We need the sealing ring for a shut-off valve carrying pure nitrogen, argon, helium or hydrogen. A metal foil is pressed onto it to stop the flow.

The ring sits in a groove in the steel body. Heights are from the groove's floor, diameters about its axis:
- **Inner wall:** 3.4 mm outside, 1.15 mm high. Gas rises inside it.
- **Outer wall:** 7.8 mm bore, 1.33 mm high. Once the ring is in, the wall's top 0.6 mm is bent inward, to 7.4 mm at the rim.
- **Foil, valve shut:** bulges down at 30 mm radius, its lowest point 1.3 mm up on the axis. It must touch only the ring, never the steel. It lifts 0.4 mm to open.

The foil presses with up to 1,190 N. Gas reaches 13 MPa, 19.5 MPa at proof, and the line is also pumped down. Expect 73,000 closings at -10 to 80 °C. No rubber or grease is allowed. We buy 2,000 a year.

The ring must seal against a metal foil without rubber, and stay in its groove under pressure and vacuum. I choose PCTFE, a plastic that gives enough to follow the foil. At 2,000 a year it is turned from rod and needs no mould.

The face runs from 3.44 to 7.4 mm across, 34 mm². The foil loads it with 1,190 / 34 = 35 MPa, more than free PCTFE bears when warm. The steel walls therefore support the ring, and only 0.2 mm stands above them. That keeps the foil off the steel. The face slopes up outward, from 1.35 to 1.53 mm high, to follow the foil's bulge.

The outside is 7.84 mm, a 0.04 mm press fit, with a 0.2 mm chamfer to start it. The bore slips over the inner wall with 0.04 mm to spare, which the press fit closes. Above 0.73 mm the outside tapers to 7.4 mm, so the bent wall bears on a shoulder and holds the ring down against gas beneath. Settling under warm load is to be tested.

The model, in OpenSCAD:

```openscad
// Seat.

$fn = 96;

BEAD_Z = 16;
LIP_BEND = 0.6;  // the outer wall of the seat's groove is staked over
LIP_IN = 0.2;
SEAT_Z = 15;
SEAT_ID = 3.4;
SEAT_D = 7.8;
SEAT_PROUD = 0.2;
SEAT_GRIP = 0.04;  // interference
SHUT_H = 0.3;
BUTTON_R = 30;

// Rise of the foil's bulge at that diameter, above its lowest point.
function sag(d) = BUTTON_R - sqrt(pow(BUTTON_R, 2) - pow(d, 2) / 4);

SEAT_FACE_D = SEAT_D - 2 * LIP_IN;
LIP_Z = BEAD_Z + SHUT_H + sag(SEAT_FACE_D) - SEAT_PROUD;
WALL_Z = BEAD_Z + SHUT_H + sag(SEAT_ID) - SEAT_PROUD;

// Half section of a turned shape, from [diameter, height] corners.
module section(corners) {
    polygon([for (c = corners) [c[0] / 2, c[1]]]);
}

SEAT_FACE = [
    [SEAT_FACE_D, LIP_Z + SEAT_PROUD - SEAT_Z],
    [SEAT_ID + SEAT_GRIP, WALL_Z + SEAT_PROUD - SEAT_Z]
];
SEAT_OUTLINE = [
    [SEAT_FACE_D + SEAT_GRIP, 0],
    [SEAT_D + SEAT_GRIP, LIP_IN],
    [SEAT_D + SEAT_GRIP, LIP_Z - LIP_BEND - SEAT_Z],
    [SEAT_FACE_D, LIP_Z - SEAT_Z]
];

module seat() {
    rotate_extrude()
        section(concat([[SEAT_ID + SEAT_GRIP, 0]], SEAT_OUTLINE, SEAT_FACE));
}

seat();
```
